Two of these endless tracks carry a 2.7 kg robot over concrete, mud and stairs, and 1,000 are needed a year. Each runs round two wheels 161.3 mm apart, 38 mm wide and 41.3 mm in radius, with a groove 12.8 mm wide down to a radius of 37.6; in the driving wheel's groove stand 36 teeth with tips at 40.2 mm radius, 1.2 mm wide, and flanks at 36 degrees. There is no tensioner, the peak pull is 20 N, and a bought polyester cord loop, 586 mm long, 36 wide and 0.4 thick, is available to keep the pitch.

With no tensioner, the track has to hold its own length, so I compression mould chloroprene round the cord loop. It sits in the middle of a 2 mm belt.

The belt is moulded to a 41 mm radius at the ends and stretched over wheels of 41.3. That asks for 2 x 3.14 x 0.3 = 1.9 mm more length, which the track's stretch and the wheels' spokes share, and gives the tension.

Inside are 80 lugs at 7.33 mm pitch, 36 to a turn of the wheel. They are 12 mm wide, so the groove also guides the track sideways. At 3.2 mm high they reach 2.1 mm past the tips of the driving teeth.

Outside, 40 cleats stand 4 mm high, one to every second lug. Each is 24 mm wide and set 6 mm off centre by turns, so together their feet span 36 of the 38 mm and leave gaps for mud.

The model, in CadQuery:

```python
"""Track."""

import math
import cadquery as cq

TRACK_W = 38
BELT_R, BELT_T = 41, 2  # the track as moulded, 80 Shore A
PLY_T, PLY_W = 0.4, 36  # cord ply in the middle of the belt, flush with its inboard edge: 15 kN for unit strain
WHEEL_TEETH = 36
RUN_TEETH = 22  # in each straight run
TOOTH_PITCH = math.pi * (2 * BELT_R + BELT_T) / WHEEL_TEETH
LUG_W, LUG_H, LUG_ROOT, LUG_TIP = 12, 3.2, 4.6, 1.4  # teeth inside the track
CLEAT_W, CLEAT_H, CLEAT_ROOT, CLEAT_TIP, CLEAT_OFFSET = 24, 4, 5.5, 2.4, 6
AXLE_Y = RUN_TEETH * TOOTH_PITCH / 2


def track_stations():
    """A place at each tooth inside the track, x pointing outward, starting at the tip of one end."""

    def turned(x, angle):
        return cq.Location((x, 0, 0), (0, 0, 1), angle)

    places, step, quarter = [], 360 / WHEEL_TEETH, WHEEL_TEETH // 4
    for turn in (0, 180):
        half = [turned(AXLE_Y, k * step) for k in range(quarter)]
        half += [turned(AXLE_Y - k * TOOTH_PITCH, 90) for k in range(RUN_TEETH)]
        half += [turned(-AXLE_Y, 90 + k * step) for k in range(quarter)]
        places += [turned(0, turn) * place * cq.Location((BELT_R, 0, 0)) for place in half]
    return places


def make_band(inner_r, outer_r, width):
    """A closed band around both axles, rising from the inboard edge of the track."""
    return (
        cq.Workplane("XY", origin=(0, 0, -TRACK_W / 2))
        .slot2D(2 * (AXLE_Y + outer_r), 2 * outer_r)
        .moveTo(0, 0)
        .slot2D(2 * (AXLE_Y + inner_r), 2 * inner_r)
        .extrude(width)
    )


def make_track_ply():
    middle = BELT_R + BELT_T / 2
    return make_band(middle - PLY_T / 2, middle + PLY_T / 2, PLY_W)


lug = (
    cq.Workplane("XY", origin=(0, 0, -LUG_W / 2))
    .polyline([(0.3, -LUG_ROOT / 2), (0.3, LUG_ROOT / 2), (-LUG_H, LUG_TIP / 2), (-LUG_H, -LUG_TIP / 2)])
    .close()
    .extrude(LUG_W)
)

foot, top = BELT_T - 0.3, BELT_T + CLEAT_H
cleat_side = (
    cq.Workplane("XZ", origin=(0, CLEAT_ROOT, 0))
    .polyline([(foot, -CLEAT_W / 2), (top, 2 - CLEAT_W / 2), (top, CLEAT_W / 2 - 2), (foot, CLEAT_W / 2)])
    .close()
    .extrude(2 * CLEAT_ROOT)
    .edges("|Y and >X")
    .fillet(3.5)
)
cleat = (
    cq.Workplane("XY", origin=(0, 0, -CLEAT_W / 2))
    .polyline([(foot, -CLEAT_ROOT / 2), (top, -CLEAT_TIP / 2), (top, CLEAT_TIP / 2), (foot, CLEAT_ROOT / 2)])
    .close()
    .extrude(CLEAT_W)
    .intersect(cleat_side)
)

stations = track_stations()
lugs = [lug.val().moved(place) for place in stations]
cleats = [
    cleat.val().moved(place * cq.Location((0, 0, CLEAT_OFFSET * (1 if k % 2 else -1))))
    for k, place in enumerate(stations[::2])
]  # staggered

track = (
    make_band(BELT_R, BELT_R + BELT_T, TRACK_W)
    .union(cq.Workplane("XY").newObject(lugs))
    .union(cq.Workplane("XY").newObject(cleats))
    .cut(make_track_ply())
)

result = track
```
